In front of each rubber seal of this bearing we want a guard that turns with the shaft ring, throws dirt off and covers the lip. 100,000 a year, used in dust and splashes at up to 3,000 rpm.

Distances are from the ball plane, along the axis. The shaft ring is ground to 52 mm diameter at its end; a 30 degree ramp, starting 11.5 mm out, rises inward to 53 mm. Beyond 17.7 mm there are screw holes to keep clear of.

The fixed outer ring ends at 10.5 mm and has a 70 mm mouth. Inside that mouth a steel seal plate has its outer face at 8.3 mm, and the rubber lip reaches 9.4 mm at rest. The lip lifts outward when grease is pumped through, so leave it room. Nothing fixed may be touched; allow at least 0.3 mm.

A thin pressed disc does this, in 0.5 mm DC01, zinc plated against splashes. Its hole is flanged outward into a 2 mm collar with a 51.92 mm bore, 0.08 mm tight on the 52 mm ring, so it needs no other fixing. The bore is held to -0.09/+0.03, which leaves at least 0.05 mm of grip on a ring ground to exactly 52 mm. Because the collar turns outward, its rounded bend meets the ramp and stops the disc at the right depth. It ends 13.3 mm out, well short of the screw holes.

The rim is turned inward into a skirt, 68.8 mm across. It leaves 0.6 mm to the ring's mouth and 0.6 mm to the seal plate, a narrow path with a corner in it that dirt must get through while the skirt spins. The disc's inner face lies at 10.8 mm, which leaves the lip room to lift. Inner bends are one sheet thickness, so the steel doesn't crack.

The part in FreeCAD (millimetres):

```python
"""Flinger. A disc with a collar turned outward and a skirt turned inward; z = 0 is its outer face."""

import math

import FreeCAD as App
import Part
from FreeCAD import Vector

INNER_D = 52
FLINGER_D = 68.8
FLINGER_BEND = 0.5
COLLAR_L = 2
FLINGER_T, FLINGER_BORE, SKIRT_L = 0.5, INNER_D - 0.08, 2.4

bore, rim, t = FLINGER_BORE / 2, FLINGER_D / 2, FLINGER_T

# Centres of the two bends
collar_bend = Vector(bore + t + FLINGER_BEND, 0, FLINGER_BEND)
skirt_bend = Vector(rim - t - FLINGER_BEND, 0, -t - FLINGER_BEND)


def arc(centre, radius, start, end):
    """Arc in the XZ plane, angles in degrees from +x towards +z."""
    points = []
    for angle in (start, (start + end) / 2, end):
        a = math.radians(angle)
        points.append(centre + Vector(radius * math.cos(a), 0, radius * math.sin(a)))
    return Part.Arc(*points).toShape()


def line(x1, z1, x2, z2):
    return Part.LineSegment(Vector(x1, 0, z1), Vector(x2, 0, z2)).toShape()


section = Part.Wire([
    line(bore, COLLAR_L, bore, collar_bend.z),
    arc(collar_bend, FLINGER_BEND + t, 180, 270),
    line(collar_bend.x, -t, skirt_bend.x, -t),
    arc(skirt_bend, FLINGER_BEND, 90, 0),
    line(rim - t, skirt_bend.z, rim - t, -SKIRT_L),
    line(rim - t, -SKIRT_L, rim, -SKIRT_L),
    line(rim, -SKIRT_L, rim, skirt_bend.z),
    arc(skirt_bend, FLINGER_BEND + t, 0, 90),
    line(skirt_bend.x, 0, collar_bend.x, 0),
    arc(collar_bend, FLINGER_BEND, 270, 180),
    line(bore + t, collar_bend.z, bore + t, COLLAR_L),
    line(bore + t, COLLAR_L, bore, COLLAR_L),
])
flinger = Part.Face(section).revolve(Vector(0, 0, 0), Vector(0, 0, 1), 360)

result = flinger
Part.show(result)
```
